- Front end of a small servo motor: joins it to a gearhead and carries the rotor's front bearing. Datum: gearhead face z = 0.
- Gearhead: 64 mm outside; 40 mm pilot bore, 4 mm deep; four M4 threads on a 50 mm circle at 45°, taking 8 mm of screw.
- Bearing 6002: 32 mm outside, from z = 7 to 16. The 15 mm shaft passes through.
- Motor tube on top, from z = 16: 83 mm outside, 62 mm bore. Two M4 bolts at radius 36.75, on the x axis, reach 10 mm below its lower face.
- The end winding starts at z = 26.
- 3,000 rpm; 2.5 N m peak reaction. Splashing water.
- 400 a year.

The shaft must enter the gearhead true, so gearhead pilot, bearing and tube need one common axis. A round piece turned from bar gives that: tube spigot, bearing seat and the 83 mm outside are cut in one chucking, then the gearhead spigot from the other side, in soft jaws bored to fit that outside. The loads are small, and 6061 is light and easy to anodise.

The lower spigot is 39.96 mm and 3 mm long, so it never bottoms in the 4 mm bore. The upper one, 61.96 mm, enters the tube by 3 mm.

The bearing seat runs down to z = 7, where a floor with a 26 mm hole supports the outer ring and clears the inner one.

The gearhead screws go in from the motor's side before the tube is fitted. Their 7.5 mm counterbores end at z = 8, so M4 x 16 screws get 8 mm of thread and their heads stay below the joint. Two tapped holes run right through the 16 mm flange for the tube's bolts.

Dry joints would let splashes in: the spigots have 0.04 mm of play, and the two tapped holes open 2.75 mm outside the edge of the 64 mm gearhead. So both joint faces are coated thinly with liquid sealant at assembly, the upper one only outside its spigot, to keep the sealant away from the bearing. The tube's bolts are set with medium threadlocker all round their 10 mm of thread, which seals the holes as well as locking the bolts. This needs no grooves, but whoever opens a joint must clean it and seal it again.

The model, in FreeCAD:

```python
"""Steering shield."""

import FreeCAD as App
import Part
from FreeCAD import Vector
from math import cos, radians, sin


def polar(radius, angle):
    return radius * cos(radians(angle)), radius * sin(radians(angle))


def circle_of(count, radius, first=0):
    return [polar(radius, first + k * 360 / count) for k in range(count)]


CLEAR = {3: 3.4, 4: 4.5, 5: 5.5, 6: 6.6, 8: 9, 14: 15}
COUNTERBORE = {3: 6, 4: 7.5, 8: 14}
B6002 = (15, 32, 9)
SLIP = 0.04
LEAD = 0.5
SPIGOT_L = 3
SERVO_D = 83
FRONT_H = 16
SERVO_PILOT, SERVO_SCREWS, SERVO_SCREW_SEAT, TUBE_BORE = 40, circle_of(4, 25, 45), 8, 62  # M4
SERVO_TIES = circle_of(2, 36.75)  # M4, right through: threadlocker on the bolts seals them


def corners(points):
    """The points of a closed outline in the XZ plane, its chamfers worked in."""
    path = []
    for k, (x, z, *chamfer) in enumerate(points):
        here = Vector(x, 0, z)
        if not chamfer:
            path.append(here)
            continue
        for n in (k - 1, (k + 1) % len(points)):
            way = Vector(points[n][0], 0, points[n][1]) - here
            path.append(here + way.normalize() * chamfer[0])
    return path


def section(profile):
    """The half section of a turned piece."""
    path = corners([(d / 2, z, *chamfer) for d, z, *chamfer in profile])
    return Part.Face(Part.makePolygon(path + path[:1]))


# The flange's faces, at z = 0 and z = FRONT_H, are coated with liquid sealant at assembly
FRONT_SHIELD = [(26, -SPIGOT_L), (SERVO_PILOT - SLIP, -SPIGOT_L, LEAD), (SERVO_PILOT - SLIP, 0), (SERVO_D, 0, LEAD), (SERVO_D, FRONT_H, LEAD),
                (TUBE_BORE - SLIP, FRONT_H), (TUBE_BORE - SLIP, FRONT_H + SPIGOT_L, LEAD), (B6002[1], FRONT_H + SPIGOT_L, LEAD),
                (B6002[1], FRONT_H - B6002[2]), (26, FRONT_H - B6002[2])]

shield = section(FRONT_SHIELD).revolve(Vector(0, 0, 0), Vector(0, 0, 1), 360)

through = FRONT_H + 2 * SPIGOT_L
holes = []
for x, y in SERVO_SCREWS:
    holes.append(Part.makeCylinder(CLEAR[4] / 2, through, Vector(x, y, -SPIGOT_L)))
    holes.append(Part.makeCylinder(COUNTERBORE[4] / 2, FRONT_H + SPIGOT_L - SERVO_SCREW_SEAT, Vector(x, y, SERVO_SCREW_SEAT)))
for x, y in SERVO_TIES:
    holes.append(Part.makeCylinder(4 / 2, through, Vector(x, y, -SPIGOT_L)))

for hole in holes:
    shield = shield.cut(hole)

result = shield.removeSplitter()
Part.show(result)
```
